Between the rounded console of a delivery robot and the cabinet behind it, a visible arch has to close the gap, flush with both sides at ±270 mm from the centreline and with the console's 1,089 mm high crown. Measured forward from the cabinet's face and up from the floor, the console's cover ends at 112 mm above a height of 941, at 113 mm from there down to 405 and at 67 mm below 310, with a straight slant between them and both corners rounded to 120 mm, the lower skirt ends at 196 high, and the frame inside offers fixing points at (40, 290) and (40, 870), 240 mm from the centreline. It carries an emergency stop on the left shoulder, struck with up to 100 N, two 22 mm switches on the right at (85, 780) and (85, 850), and on both sides a 60 mm loudspeaker at (60, 1011) and an ultrasonic pair of 16 mm cans, 28 mm apart, at (51, 420); a fan blows out on the right near 950, staff wipe it daily, and 100 are built a year.

One strip from foot to foot leaves no joint to wipe, so I make the arch from a single 2 mm 5052 blank. The laser cuts its outline, grille slots, vents and side holes flat. The two shoulders are folded to a 6 mm inside radius, three times the thickness, and the crown is rolled to 922 mm outside. The stop button's hole is drilled last, when the shoulder has its shape.

The strip is 110 mm wide and narrows to 64 mm at the foot, which leaves 1 mm to the cabinet and 1 to 2 mm to the console's cover.

The stop button sits 47 mm in from the side. Taking the crown as a simple beam, 100 N there gives 4.3 N m, and across the section through the hole 4,290 / 58.5 = 73 MPa, well under the alloy's yield. Nearer the middle the same push would bend it more. The sheet is painted, and its fixings stay behind it.

The model, in build123d:

```python
"""Band.

The origin lies on the floor, below the middle of the cabinet's face. Forward is -x, the robot's right is +y, and z points up.
"""

import math
from build123d import *

SIDES = (-1, 1)
HALF = 270  # half the width
SEAM = 1
SKIRT_TOP = 196
SONAR_PITCH = 28
SONAR_HOLE = 16.2
BAND_SONAR = (-51, 420)
SHELL_TOP = 935
BAND_X, BAND_FOOT_X, BAND_KNEE_ZS, BAND_KNEE_R = -111, -65, (310, 405), 120
BAND_T, BAND_SHOULDER_Z, BAND_SLOPE, BAND_CROWN_R, BAND_CORNER_R = 2, 1049, 16, 920, 6
SPEAKER_AT, GRILLE_D, GRILLE_PITCH = (-60, 1011), 54, 7
MAIN_SWITCH_AT, BRAKE_RELEASE_AT = (-85, 780), (-85, 850)  # x, z in the right leg
VENT, VENT_ZS = (80, 4), range(936, 975, 8)  # the fan's outlet in the right leg
BAND_STOP_X, BAND_STOP_TILT = -72, 14
PANEL_HOLE = 22.3  # IEC 60947-5-1 panel hole
Y_ = Vector(0, 1, 0)
Z_ = Vector(0, 0, 1)


def facing(normal, origin=(0, 0, 0)):
    """An upright plane that looks along normal, with its y up."""
    return Plane(origin, x_dir=Z_.cross(Vector(normal)), z_dir=normal)


def rod(d, start, end, points=((0, 0),), plane=Plane.XY, mode=Mode.ADD):
    """Cylinders square to a plane, between two heights over it."""
    with Locations([plane.location * Pos(u, v, (start + end) / 2) for u, v in points]):
        Cylinder(d / 2, abs(end - start), mode=mode)


def bore(d, start, end, points=((0, 0),), plane=Plane.XY):
    rod(d, start, end, points, plane, Mode.SUBTRACT)


def prism(sketch, start, end, plane=Plane.XY, mode=Mode.ADD):
    """A sketch extruded between two heights over a plane."""
    extrude(plane.offset(start) * sketch, amount=end - start, dir=plane.z_dir, mode=mode)


def window(sketch, start, end, plane=Plane.XY):
    prism(sketch, start, end, plane, Mode.SUBTRACT)


def obround(length, width, *centres, turn=0):
    with BuildSketch() as sketch:
        with Locations(*(centres or [(0, 0)])):
            SlotOverall(length, width, rotation=turn)
    return sketch.sketch


def outline(*corners):
    """A polygon of (x, y) or, where the corner is rounded, (x, y, radius)."""
    with BuildSketch() as sketch:
        with BuildLine():
            Polyline([c[:2] for c in corners], close=True)
        make_face()
        for x, y, r in (c for c in corners if len(c) == 3):
            fillet(sketch.vertices().sort_by_distance((x, y, 0))[0], r)
    return sketch.sketch


def folded(points, t, radii=None):
    """Section of a folded sheet: it lies to the left of the line through points. The inner radius is t unless given."""
    line = [Vector(p) for p in points]
    normals = [Z_.cross((b - a).normalized()) for a, b in zip(line, line[1:])]
    near, far = [], []
    for k, p in enumerate(line):
        before, after = normals[max(k - 1, 0)], normals[min(k, len(normals) - 1)]
        q = p + (before + after) * (t / (1 + before.dot(after)))
        if 0 < k < len(normals):
            r, left = radii[k - 1] if radii else t, before.cross(after).Z > 0
            near.append((p.X, p.Y, r + t * left))
            far.append((q.X, q.Y, r + t * (not left)))
        else:
            near.append((p.X, p.Y))
            far.append((q.X, q.Y))
    return outline(*near, *far[::-1])


def sonar_holes(plane, turn=0):
    bore(SONAR_HOLE, -8, 2, [(s * SONAR_PITCH / 2, 0) for s in SIDES], Plane(plane.location * Rot(0, 0, turn)))


def band_edge(gap=0):
    """The band's front edge from the foot up, as (x, z), moved forward by gap."""
    return [(BAND_FOOT_X - gap, SKIRT_TOP - 10), (BAND_FOOT_X - gap, BAND_KNEE_ZS[0]), (BAND_X - gap, BAND_KNEE_ZS[1]), (BAND_X - gap, SHELL_TOP + 20)]


BAND_APEX = BAND_SHOULDER_Z + HALF * math.tan(math.radians(BAND_SLOPE))
BAND_CENTRE_Z = BAND_APEX - (BAND_CROWN_R + BAND_T) / math.cos(math.radians(BAND_SLOPE))
BAND_STOP = Pos(BAND_STOP_X, 0, BAND_CENTRE_Z) * Rot(BAND_STOP_TILT, 0, 0) * Pos(0, 0, BAND_CROWN_R + BAND_T)

arch = [(HALF, SKIRT_TOP + 0.5), (HALF, BAND_SHOULDER_Z), (0, BAND_APEX), (-HALF, BAND_SHOULDER_Z), (-HALF, SKIRT_TOP + 0.5)]
foot, low_knee, high_knee, _ = band_edge()
with BuildPart() as band:
    prism(folded(arch, BAND_T, [BAND_CORNER_R, BAND_CROWN_R, BAND_CORNER_R]), BAND_X, -SEAM, Plane.YZ)
    window(outline(foot, (*low_knee, BAND_KNEE_R), (*high_knee, BAND_KNEE_R), (BAND_X, 600), (BAND_X - 10, 600), (BAND_X - 10, foot[1])), -280, 280, Plane.XZ)
    for k in range(-3, 4):  # loudspeaker grilles
        chord = 2 * math.sqrt((GRILLE_D / 2) ** 2 - (k * GRILLE_PITCH) ** 2)
        window(obround(chord, 3, (SPEAKER_AT[0], SPEAKER_AT[1] + k * GRILLE_PITCH)), -280, 280, Plane.XZ)
    for side in SIDES:
        sonar_holes(facing(Y_ * side, (BAND_SONAR[0], side * HALF, BAND_SONAR[1])), 90)
    bore(PANEL_HOLE, -2 * BAND_T, 1, plane=Plane(BAND_STOP))
    bore(PANEL_HOLE, -280, 0, [MAIN_SWITCH_AT, BRAKE_RELEASE_AT], Plane.XZ)
    window(obround(*VENT, *[(BAND_X / 2, z) for z in VENT_ZS]), -280, 0, Plane.XZ)

result = band.part
```
